- Joins a drinking straw to the mouthpiece of a bottle; any air leak here spoils the suction.
- Datum: the lower end of a spigot that points down inside the mouthpiece; mm.
- Spigot: 9 outside, 6.5 bore, with a 0.2 barb at its end; 11 of its length can be reached.
- Room round the spigot: 21 across.
- Straw: 9 outside, 7 bore, weighing about 4 g; its top stands 10 below the datum, on the same axis.
- Both joints are pushed together by hand, hold when wet, and come apart for washing.
- Needed: 200,000 a year. Food contact, up to 45 °C.

An airtight joint that opens by hand wants a soft sleeve: silicone, 40 Shore A, compression moulded.

It is 30 mm long, in three equal parts. Each end has a socket 10 mm deep, and the 10 mm between them has a 7 mm bore, level with the straw's, so the passage isn't narrowed. The ends of that middle part are shoulders that stop straw and spigot.

The sockets are 8.4 mm across and stretch by 0.6 mm on the 9 mm tubes. A rib 0.3 mm high in each adds a line of firmer contact and holds when the silicone is wet. The mouths are chamfered to find the tubes.

The outside is 13 mm, which leaves 2.3 mm of wall round the sockets and passes easily into the 21 mm room. Both ends are alike, so it can't be fitted the wrong way round.

The model, in CadQuery:

```python
"""Connector. Its lower end is at z = 0; the brief's datum, the spigot's lower end, is at z = 20."""

import cadquery as cq

GRIP = 0.6  # silicone on what it grips, on the diameter
RIB = 0.3
STRAW_D = 9
STRAW_WALL = 1
CONNECTOR_D, CONNECTOR_L, SOCKET_L = 13, 30, 10


def rib(r, z):
    """The outline of a rib at height z inside a bore of radius r, from above."""
    return [(r, z + 3 * RIB), (r - RIB, z), (r, z - 3 * RIB)]


socket, bore, outer = (STRAW_D - GRIP) / 2, STRAW_D / 2 - STRAW_WALL, CONNECTOR_D / 2
half = [(bore, SOCKET_L), (socket, SOCKET_L), *rib(socket, SOCKET_L / 2), (socket, 1), (socket + 0.5, 0), (outer, 0)]

result = (
    cq.Workplane("XZ")
    .polyline(half + [(r, CONNECTOR_L - z) for r, z in half[::-1]])
    .close()
    .revolve(360, (0, 0, 0), (0, 1, 0))
)
```
